At the end of its return stroke a slide table is stopped by a soft pad between its end plate and the fixed body. Zero is the plate's inner face.

- The body's front face should come to rest 2 mm away.
- Plate: a 4.5 mm hole through 2.3 mm of metal, then a 6.2 mm counterbore, 5.7 mm deep, open to the front. Nothing may stick out there.
- The body's face is interrupted by two round openings, 13.6 mm across at the rim, whose centres lie 11.1 mm from the pad's axis.
- Each stop brings 0.05 J, with 119 N of air force still pulling.
- The table hits metal after 1 mm of further travel; use no more than about half of it.
- It must be replaceable by hand, without glue.
- 3,000 a year, in a greasy, indoor machine.

The pad has to be elastic and hold itself in the plate, which suits one moulding in TPU of about 90 Shore A. A small mould pays at 3,000 a year.

The pad is 9.5 mm across and 2 mm thick. With an estimated modulus of 25 MPa its stiffness is 25 × 70.9 / 2 = 886 N/mm. The blow and the air force together then compress it by 0.5 mm, at 440 N. The rim is rounded by 0.5 mm, so the flat face is 8.5 mm across and just misses the body's openings.

A 4.4 mm stem, 2.5 mm long, passes through the plate with 0.2 mm to spare. Behind it a 5.5 mm barb, tapering to 3.5 mm, squeezes through the hole and opens in the counterbore. The barb is an undercut, so two slides in the mould form the stem.

CAD program (FreeCAD, mm):

```python
"""Plate bumper. A pad on a barbed stem; it ends the return stroke against the body."""

import FreeCAD as App
import Part
from FreeCAD import Vector

EDGE = 0.3  # the barb's straight rim, before it tapers
SLIP = 0.1
PLATE_GAP = 2  # end plate to body, retracted
BUMPER_D = 9.5
BUMPER_ROUND = 0.5
BUMPER_STEM_D = 4.5
BUMPER_STEM_LEN = 2.5
BUMPER_BARB_D = 5.5
BUMPER_BARB_LEN = 2
BUMPER_TIP_D = 3.5


def turned(*profile):
    """A solid of revolution about z, through (diameter, z) points."""
    points = [Vector(d / 2, 0, z) for d, z in profile]
    face = Part.Face(Part.makePolygon(points + points[:1]))
    return face.revolve(Vector(0, 0, 0), Vector(0, 0, 1), 360)


stem, barb_end = BUMPER_STEM_D - SLIP, -BUMPER_STEM_LEN - BUMPER_BARB_LEN
bumper = turned((0, PLATE_GAP), (BUMPER_D, PLATE_GAP), (BUMPER_D, 0), (stem, 0), (stem, -BUMPER_STEM_LEN), (BUMPER_BARB_D, -BUMPER_STEM_LEN),
                (BUMPER_BARB_D, -BUMPER_STEM_LEN - EDGE), (BUMPER_TIP_D, barb_end), (0, barb_end))
rim = [e for e in bumper.Edges if isinstance(e.Curve, Part.Circle) and abs(e.CenterOfMass.z - PLATE_GAP) < 1e-6]
bumper = bumper.makeFillet(BUMPER_ROUND, rim)

result = bumper
Part.show(result)
```
